Three hand screws on a hi-hat stand are to share one threaded core, so 60,000 a year. A zinc wing with a hub 12 mm across and 18 high is cast round its upper end, and must never turn on it. Distances below run from the hub's underside.

1. Height clamp: the hub pulls against an ear. The M6 × 1 thread starts at 9.5 and ends at 20.5, where the tip should not stick out.
2. Leg collar: the tip pushes a small shoe. The tapped boss is 10 mm long, and the shoe lies 9 mm below its face.
3. Clutch: the tip presses on a 6 mm rod, 12 mm below the face of a tapped boss.

By hand people reach 2 N·m, about 1,700 N along the screw. It is undone daily with damp fingers.

The height clamp settles the length. With 18 mm of thread, 8.5 mm engage there, well over one diameter, and the tip stays 2.5 inside. In the other two places the same length leaves the hub 9 and 6 mm off the boss, so the wing turns freely.

The head that the zinc grips is 7 mm across and 15 long. It leaves 2.5 mm of zinc round it and 3 above. A diamond knurl on it, 0.8 mm in pitch and 7 mm across its crests, takes the 2 N·m; a smooth head would rely on the zinc's shrinkage alone. In the height clamp the 1,700 N also pulls the head towards the hub's open underside. Straight ridges could slide out, but crossed ones hold: over the head's 330 mm² the pull is only about 5 MPa.

At 1,700 N the M6 thread sees 1,700/20.1 = 85 MPa, so soft cold-heading steel C10C is strong enough. Heading and rolling suit 60,000 a year.

The tip has a 0.6 mm chamfer to find its thread, and nickel plating resists sweat.

The model, in CadQuery:

```python
"""Wing stud. The thread and the head's diamond knurl are rolled, but drawn plain."""

import cadquery as cq

STUD_L = 18
STUD_HEAD_D = 7
STUD_HEAD_H = 15

d = 6
length = STUD_L
head_h = STUD_HEAD_H

result = (
    cq.Workplane("XY")
    .circle(STUD_HEAD_D / 2)
    .extrude(head_h)
    .union(
        cq.Workplane("XY")
        .circle(d / 2)
        .extrude(-length)
        .faces("<Z")
        .chamfer(0.6)
    )
)
```
